This part hangs on two knife edges of a balance beam and carries the weighing pan. Datum: the knife line, midway between the knives; z is up and y runs along the line.

- Knives: edges upward, reaching from y = 29 to 38 mm on each side. The beam between them is 55 mm wide, reaches down to z = -13, and tilts 2 degrees each way.
- On each knife sits a loose agate V block, 10 × 6 × 5.4 mm, its outer face at y = 38.3. Outside it come a 13 × 12 × 0.5 mm plate and a sheet cover, held by a drive screw (1.3 mm pilot) at z = -18.5 and by a lip that hooks over the upright's top and behind it, at y = 30.2 to 30.7.
- The pan's cup stands at z = -17 on an 18 mm foot, with a central M5 screw and two 3.5 mm pegs, 2.5 mm long, at y = ±6.
- Below, an 8 mm stem with a 6 × 11 mm press spigot seats at z = -44. The base's deck lies at z = -48; the carrier sinks 2.2 mm.
- Load 31 N, at worst on one knife.
- 10,000 a year, visible, indoors.

The carrier has to reach round the beam from below, so it is a fork with a neck. Pockets, slots and a visible surface at this volume suit a zinc die casting, chromed.

The uprights stand 66 mm apart and close to 62 mm at the bearings, which leaves 3.5 mm beside the beam, and 2.7 mm where the cover's lip hooks behind them. The crossbar's top at z = -17.5 stays 4.5 mm below it.

Each upright is cored from outside. A pocket of 10.25 × 6.27 mm holds the agate with room to rock, and a 7.2 mm slot lets the knife through. The agate's back bears on the shoulders either side of that slot. A recess 0.55 mm deep takes the plate.

The cup's seat stands 0.5 mm proud, so only a 17 mm disc needs facing. Holes for screw and pegs are drilled there, and the neck is reamed from below for the spigot. The 25 mm foot ends 4 mm above the deck, and 1.8 mm remains at the lowest point.

The part in CadQuery (millimetres):

```python
"""Carrier."""

import math

import cadquery as cq

FORK_W, FORK_IN, FORK_OUT = 18, 33, 39
FORK_TOP, FORK_SHOULDER, FORK_BOTTOM, CROSSBAR_Z = 7.5, -20, -24, -17.5
FOOT_T, KNIFE_SLOT, CUP_Z = 3.5, 7, -17
CARRIER = dict(neck=12, foot=25, bottom=-44, top=CUP_Z)
AGATE_W = 10
AGATE_Y = 32.85
AGATE_BACK = 3.1
PLATE_W = 13
PLATE_H = 12
PLATE_SEAT = 0.55
HORN_IN = 31
RIVET_PILOT = 1.3
RIVET_L = 4.8
RIVET_Z = -18.5
SPIGOT_D = 6
SPIGOT_L = 11
CUP_SEAT, KEY_D, KEY_H, KEY_Y = 17, 3.5, 2.5, 6  # two pegs in the carrier's seat keep the cup from turning


def bearing_seat():
    """What the slide cores out of the fork's rear upright: knife slot, shouldered agate seat and friction plate recess."""
    back = cq.Workplane("XZ", origin=(0, FORK_OUT, 0))
    agate = back.rect(AGATE_W + 0.25, 2 * AGATE_BACK + 0.07).extrude(FORK_OUT - AGATE_Y + 0.15, taper=0.6)
    knife = back.center(0, 2).rect(KNIFE_SLOT + 0.2, 14).extrude(FORK_OUT - HORN_IN + 1, taper=1)
    plate = cq.Workplane("XZ", origin=(0, FORK_OUT, 0)).rect(PLATE_W + 0.4, PLATE_H + 0.4).extrude(PLATE_SEAT)
    return agate.union(knife).union(plate)


def opening(x):
    """Outline of the gap between the uprights at x, widening by 1 degree of draft from the middle."""
    draft = abs(x) * math.tan(math.radians(1))
    corner = FORK_IN - 2
    floor = CROSSBAR_Z - draft
    inner, horn = FORK_IN + draft, HORN_IN + draft
    return (
        cq.Workplane("YZ", origin=(x, 0, 0))
        .moveTo(-corner, floor)
        .lineTo(corner, floor)
        .tangentArcPoint((inner, CROSSBAR_Z + 2), relative=False)
        .lineTo(inner, -4.5 + draft / 2)
        .lineTo(horn, -3 + draft / 2)
        .lineTo(horn, 20)
        .lineTo(-horn, 20)
        .lineTo(-horn, -3 + draft / 2)
        .lineTo(-inner, -4.5 + draft / 2)
        .lineTo(-inner, CROSSBAR_Z + 2)
        .tangentArcPoint((-corner, floor), relative=False)
        .close()
        .val()
    )


def fork_casting(neck, foot, bottom, top):
    """Fork, neck and round foot, before drilling."""
    half = FORK_W / 2
    fork = (
        cq.Workplane("XZ")
        .moveTo(-half, FORK_SHOULDER)
        .lineTo(-half, FORK_TOP - 0.2)
        .lineTo(0, FORK_TOP)
        .lineTo(half, FORK_TOP - 0.2)
        .lineTo(half, FORK_SHOULDER)
        .threePointArc((0, FORK_BOTTOM), (-half, FORK_SHOULDER))
        .close()
        .extrude(FORK_OUT, both=True)
    )
    gap = cq.Solid.makeLoft([opening(x) for x in (-FORK_W, 0, FORK_W)], True)

    rim, root = (foot / 2, bottom + FOOT_T - 0.4), (neck / 2, bottom + FOOT_T)
    profile = (
        cq.Sketch()
        .polygon([(0, bottom), (foot / 2, bottom), rim, root, (neck / 2, top), (0, top), (0, bottom)])
        .vertices(cq.selectors.NearestToPointSelector((*rim, 0)))
        .fillet(1)
        .reset()
        .vertices(cq.selectors.NearestToPointSelector((*root, 0)))
        .fillet(2)
        .reset()
    )
    stem = cq.Workplane("XZ").placeSketch(profile).revolve(360, (0, 0, 0), (0, 1, 0))

    seat = bearing_seat()
    return fork.cut(cq.Workplane(obj=gap)).union(stem).cut(seat).cut(seat.rotate((0, 0, 0), (0, 0, 1), 180))


def carrier_casting():
    """With the cup's seat."""
    seat = cq.Workplane("XY", origin=(0, 0, CUP_Z)).circle(CUP_SEAT / 2).extrude(-2)
    return fork_casting(**CARRIER).union(seat)


casting = carrier_casting()
holes = [
    (5, (0, 0, CUP_Z), CUP_Z - CARRIER["bottom"]),
    (SPIGOT_D, (0, 0, CARRIER["bottom"] + SPIGOT_L + 2), SPIGOT_L + 2),
    *[(KEY_D + 0.2, (0, y, CUP_Z), KEY_H + 0.5) for y in (KEY_Y, -KEY_Y)],
]

fork = casting
for d, top, depth in holes:
    fork = fork.cut(cq.Workplane("XY", origin=top).circle(d / 2).extrude(-depth))
for side in (1, -1):
    rivet = cq.Workplane("XZ", origin=(0, side * FORK_OUT, RIVET_Z)).circle(RIVET_PILOT / 2).extrude(side * (RIVET_L + 1))
    fork = fork.cut(rivet)

result = fork
```
